Design a cover for the belt drive on the outside of a sweeping tool, to keep fingers, hair and grit out. Datum: the large pulley's axis on the tool's flat side plate; y to the rear, z up, depth outward from the plate.

The large pulley is 32 mm across its flanges. The small one, 18 mm across, sits at y 46, z 55. Their belt is 9 mm wide, and everything ends 21.2 mm out from the plate. A second shaft end with a circlip, 14 mm across and under 2 mm proud, turns at y 53.6, z -14.5.

In front, a 40 mm wheel turns beside the plate, centred at y -42, z -13. The floor is at z -33. Above, an ear of the tool's steel carrier lies on the plate, 5 mm thick, from z 69.5 up and from y -14 to y 56. A thumb screw with a 24 mm head holds it at y 21, z 76, and is turned by hand. The plate is aluminium and can be tapped for your screws. Expect knocks from door frames. 800 a year.

A closed shell with screw posts suits injection moulding, and PC-ABS stands the knocks. The wall is 2 mm and the depth 24 mm, so the inside is 22 mm deep and clears the pulleys by 0.8 mm.

The outline follows the drive: broad at the bottom round the large pulley and the second shaft, narrow at the top round the small pulley. Its front edge stays about 1 mm behind the wheel, and its lower edge is 6 to 10 mm above the floor. Its top edge, at z 68, stays 1.5 mm below the carrier's ear, and the slope in front of it leaves 5 mm to the thumb screw's head.

Two M4 screws hold it. One post stands at y 23, z 27, inside the belt loop midway between the pulleys, where it supports the cover over the drive. The other is at y 42, z -3, between the belt and the second shaft. The posts reach down to the plate, so that tightening a screw doesn't bow the cover. The sides have 1° of draft, and the outer edge is rounded to 4 mm so that it slides off a door frame.

The part in FreeCAD (millimetres):

```python
"""Left guard. x runs to the rear, y up from the floor and z out from the plate; the brief's datum, the large pulley's axis, is at x -18, y 33."""

import math
import FreeCAD as App
import Part
from FreeCAD import Vector

DRAFT = 1  # degrees


def tan(degrees):
    return math.tan(math.radians(degrees))


def outline(corners, inset, z):
    """A wire at height z through corners (u, v, radius), counter-clockwise, drawn in by inset."""
    points, ends = [Vector(u, v, z) for u, v, _ in corners], []
    for k, (_, _, r) in enumerate(corners):
        a = (points[k] - points[k - 1]).normalize()
        b = (points[(k + 1) % len(points)] - points[k]).normalize()
        turn = a.getAngle(b)
        inward = Vector(-a.y - b.y, a.x + b.x, 0).normalize()
        corner = points[k] + inward * (inset / math.cos(turn / 2))
        r -= inset
        reach = r * math.tan(turn / 2)
        ends.append((corner - a * reach, corner + inward * (r / math.cos(turn / 2) - r), corner + b * reach))
    edges = []
    for k, (start, middle, end) in enumerate(ends):
        edges.append(Part.Arc(start, middle, end).toShape())
        edges.append(Part.LineSegment(end, ends[(k + 1) % len(ends)][0]).toShape())
    return Part.Wire(edges)


def drafted(corners, z0, z1, inset=0.0, draft=DRAFT):
    """A prism that narrows from z0 to z1 by the draft."""
    return Part.makeLoft([outline(corners, inset, z0), outline(corners, inset + abs(z1 - z0) * tan(draft), z1)], True, True)


def peg(at, way, d, length, draft):
    """A round pin from a point along a way; it narrows toward its end by the draft."""
    return Part.makeCone(d / 2, d / 2 - length * tan(draft), length, at, way)


def level(shape, z):
    """The edges that lie at height z."""
    return [e for e in shape.Edges if all(abs(v.Z - z) < 0.02 for v in e.Vertexes)]


def eased(solid, z, radius):
    return solid.makeFillet(radius, level(solid, z))


GUARD = [(-39, 10, 18), (50, 6, 12), (44, 101, 13), (19, 101, 12), (-39, 42, 20)]
GUARD_SCREWS = [(5, 60), (24, 30)]
GUARD_DEEP, GUARD_WALL = 24, 2


def guard_skin(inset):
    top = GUARD_DEEP - inset
    return eased(drafted(GUARD, 0, top, inset), top, 4 - inset)


down = Vector(0, 0, -1)

cover = guard_skin(0).cut(guard_skin(GUARD_WALL))
cover = cover.multiFuse([peg(Vector(u, v, GUARD_DEEP - 1), down, 8.6, GUARD_DEEP - 1, 0.6) for u, v in GUARD_SCREWS])
for u, v in GUARD_SCREWS:
    cover = cover.cut(peg(Vector(u, v, GUARD_DEEP), down, 5, GUARD_DEEP, 0.6))

result = cover.removeSplitter()
Part.show(result)
```
